Turning at up to 5,900 rpm on a fixed, hardened 1.99 mm pin in a steering servo, this pinion passes 0.044 N m from an aluminium wheel, 0.8 mm thick and fixed round its lower end, to a 44-tooth wheel of module 0.3 (20°, shift −0.4) whose axis is 8.4 mm away. With its lower end as datum, the driven wheel's face spans 1.2 to 2.4 mm, and another gear on the same pin starts at 2.80 mm and must be held up there with 0.05 mm of play. Also from 2.80 mm upwards, a large wheel of 7.8 mm radius turns about an axis 10 mm away and must not be touched; grease is the only lubricant, and 10,000 pinions are needed a year.

Two wheels and a stacked gear leave this pinion 2.75 mm of length, in three zones.

- **Bottom, 0.8 mm:** the teeth are turned down to 3.7 mm and pressed into a matching toothed hole in the aluminium wheel. The step is the shoulder that the wheel seats against.
- **Middle, up to 2.4 mm:** 12 full teeth, since (12+44)×0.3/2 = 8.4. Their tips reach a radius of 2.22, but the large wheel comes within 2.2 of the axis. So the teeth end 0.4 below that wheel, with a bevel.
- **Top, 0.35 mm:** a plain 3.0 mm hub carries the gear above.

16MnCr5, case-hardened, gives a bore that wears slowly on the pin and teeth that bite into the aluminium. The blank is turned from bar and hobbed right through, so the hob needs no run-out. The bore is 2.03 mm, with 0.04 of play for grease, and 0.53 mm of steel is left under the tooth roots.

CAD program (CadQuery, mm):

```python
"""First pinion."""

import math
import cadquery as cq

LEAD_IN = 0.3
DECK_TOP = 14.2
MESH_2 = (0.3, 12, 44)
PRESSURE_ANGLE, SHIFT, BACKLASH = 20, 0.4, 0.02
THRUST_GAP = 0.05
FACE_GAP = 0.4
BREAK, BEVEL = 0.1, 0.2  # edges of the small turned pieces; ends of the first pinion's teeth
WHEEL_1_FACE = 0.8
WHEEL_2_FACE = 1.2
HUB_D = 3.0  # the first pinion's thrust hub, which holds the gear above it clear of the 44-tooth wheel
STUB_1_D = 3.7
PIN_BORE = 2.03
FLANGE_THICK = 0.3
GEAR_1_Z = DECK_TOP + FLANGE_THICK + THRUST_GAP
WHEEL_2_Z = GEAR_1_Z + WHEEL_1_FACE + FACE_GAP
PINION_3_Z = WHEEL_2_Z + WHEEL_2_FACE + FACE_GAP
PINION_1_LENGTH = PINION_3_Z - THRUST_GAP - GEAR_1_Z
HUB_HIGH = FACE_GAP - THRUST_GAP


def polar(radius, angle):
    return radius * math.cos(angle), radius * math.sin(angle)


def turned(*corners):
    """A round piece, from the (radius, z) corners of half its section."""
    return cq.Workplane("XZ").polyline(corners).close().revolve(360, (0, 0, 0), (0, 1, 0))


def mouth(d, z, way, size=LEAD_IN):
    """Lead-in of a bore that opens at z and runs up (1) or down (-1)."""
    return turned((0, z), (d / 2 + size, z), (d / 2 - size, z + 2 * way * size), (0, z + 2 * way * size))


def pinion_of(mesh):
    """Module, teeth and profile shift."""
    return mesh[0], mesh[1], SHIFT


def tip_d(module, teeth, shift):
    return module * (teeth + 2 + 2 * shift)


def root_d(module, teeth, shift):
    return module * (teeth - 2.5 + 2 * shift)


def half_tooth(r, module, teeth, shift, thinning=BACKLASH):
    """Half the angle that an involute tooth fills at radius r."""
    alpha = math.radians(PRESSURE_ANGLE)
    here = math.acos(min(1, module * teeth / 2 * math.cos(alpha) / r))
    thick = module * (math.pi / 2 + 2 * shift * math.tan(alpha)) - thinning
    return thick / (module * teeth) + math.tan(alpha) - alpha - math.tan(here) + here


def toothed(module, teeth, shift, thinning=BACKLASH):
    """Outline of a spur gear with round roots and a tooth on +X."""
    tip, root = tip_d(module, teeth, shift) / 2, root_d(module, teeth, shift) / 2
    radii = [tip - module * k / 2 for k in (4, 3, 2, 1, 0)]
    halves = [half_tooth(r, module, teeth, shift, thinning) for r in radii]
    pitch = 2 * math.pi / teeth
    gear = cq.Workplane("XY").moveTo(*polar(radii[0], -halves[0]))
    for k in range(teeth):
        rising = [polar(r, k * pitch - h) for r, h in zip(radii, halves)]
        falling = [polar(r, k * pitch + h) for r, h in zip(radii, halves)]
        gear = (
            gear.spline(rising[1:], includeCurrent=True)
            .threePointArc(polar(tip, k * pitch), falling[-1])
            .spline(falling[-2::-1], includeCurrent=True)
            .threePointArc(polar(root, (k + 0.5) * pitch), polar(radii[0], (k + 1) * pitch - halves[0]))
        )
    return gear.close()


def stub_relief(stub_d, z_end, z_shoulder):
    """What is turned off a pinion's end."""
    lead = math.copysign(BREAK, z_shoulder - z_end)
    return turned((stub_d / 2 - BREAK, z_end), (stub_d, z_end), (stub_d, z_shoulder), (stub_d / 2, z_shoulder), (stub_d / 2, z_end + lead))


def stubbed_pinion(pinion, length, stub_d, z_end, z_shoulder):
    return (
        toothed(*pinion)
        .extrude(length)
        .cut(stub_relief(stub_d, z_end, z_shoulder))
        .cut(cq.Workplane("XY").circle(PIN_BORE / 2).extrude(length))
        .cut(mouth(PIN_BORE, 0, 1, BREAK))
        .cut(mouth(PIN_BORE, length, -1, BREAK))
    )


tip, top, shoulder = tip_d(*pinion_of(MESH_2)) / 2, PINION_1_LENGTH, PINION_1_LENGTH - HUB_HIGH
pinion = stubbed_pinion(pinion_of(MESH_2), top, STUB_1_D, 0, WHEEL_1_FACE)
# Thrust hub; the teeth end below it, bevelled, well under the large wheel
pinion = pinion.cut(
    turned((HUB_D / 2, top), (HUB_D / 2, shoulder), (tip - BEVEL, shoulder), (tip + BEVEL, shoulder - 2 * BEVEL), (tip + BEVEL, top))
)

result = pinion
```
